- Guides a sprung caster unit that slides up and down by 15 mm. Datum: the underside of a fixed bracket; the pin hangs down from it.
- The bracket is 4 mm thick, with a 5.5 mm hole on the pin's axis, countersunk from above.
- An acetal sleeve, bore 10 mm and length 60, runs on the pin. At rest it reaches from 16 to 76 mm below the datum and must go no lower.
- Load: up to 25 N sideways at the lower end as the wheel meets a lip; some 15 N down on the stop.
- Nothing may reach more than 82 mm below the datum.
- Water and grit from the floor. Two for each robot, 20 a year.

Guide and lower stop can be one turned piece. The shank is 9.9 mm thick, which gives the 10 mm sleeve 0.1 mm of play, and 76 mm long. There a head of 15 mm diameter catches the sleeve's end. The head is 4 mm thick, so the pin ends at 80 mm.

The upper end is faced square and tapped M5, 10 mm deep, for a countersunk screw through the bracket. Its chamfer is only 0.5 mm, so most of the face bears on the bracket and keeps the pin upright. The 25 N bends it by 25 x 76 = 1.9 N m at the top. With the thread's hole taken off, that is about 21 MPa.

With shank and head both round, there would be nothing to hold the pin by while its screw is tightened or undone, and grips would score the shank on which the sleeve slides. So two flats, 13 mm across, are milled on the head for a spanner; it still catches the sleeve's end.

Free-cutting stainless steel needs no plating that grit could wear through in the sleeve. Being slender, the pin is turned with its end on a tailstock.

The model, in CadQuery:

```python
"""Caster pin."""

import cadquery as cq

RUN_OUT = 4  # drilled depth under a blind thread
PLAY = 0.1
CASTER_H = 82
PIN_D = 10
PIN_TOP = CASTER_H + 30
SLEEVE_TAIL = 46
PIN_L = PIN_TOP - CASTER_H + SLEEVE_TAIL
FLATS = 13  # across the head, for a spanner


def turn(profile):
    """Revolves points (radius, z) about z."""
    return cq.Workplane("XZ").polyline(profile).close().revolve(360, (0, 0), (0, 1))


def blind_thread(d, core, depth):
    """A tapped hole, with the drill's run-out and point under it."""
    bottom = depth + RUN_OUT
    return turn([(0, 0), (d / 2, 0), (d / 2, -depth), (core / 2, -depth), (core / 2, -bottom), (0, -bottom - 0.3 * core)])


r = (PIN_D - PLAY) / 2
pin = turn([(0, -PIN_L - 4), (7, -PIN_L - 4), (7.5, -PIN_L - 3.5), (7.5, -PIN_L), (r, -PIN_L), (r, -0.5), (r - 0.5, 0), (0, 0)])
pin = pin.cut(blind_thread(5, 4.2, 10))

# beside the head; the shank is slimmer
flats = (
    cq.Workplane("XY", origin=(0, 0, -PIN_L - 2))
    .pushPoints([(FLATS / 2 + 5, 0), (-FLATS / 2 - 5, 0)])
    .box(10, 20, 6)
)

result = pin.cut(flats)
```
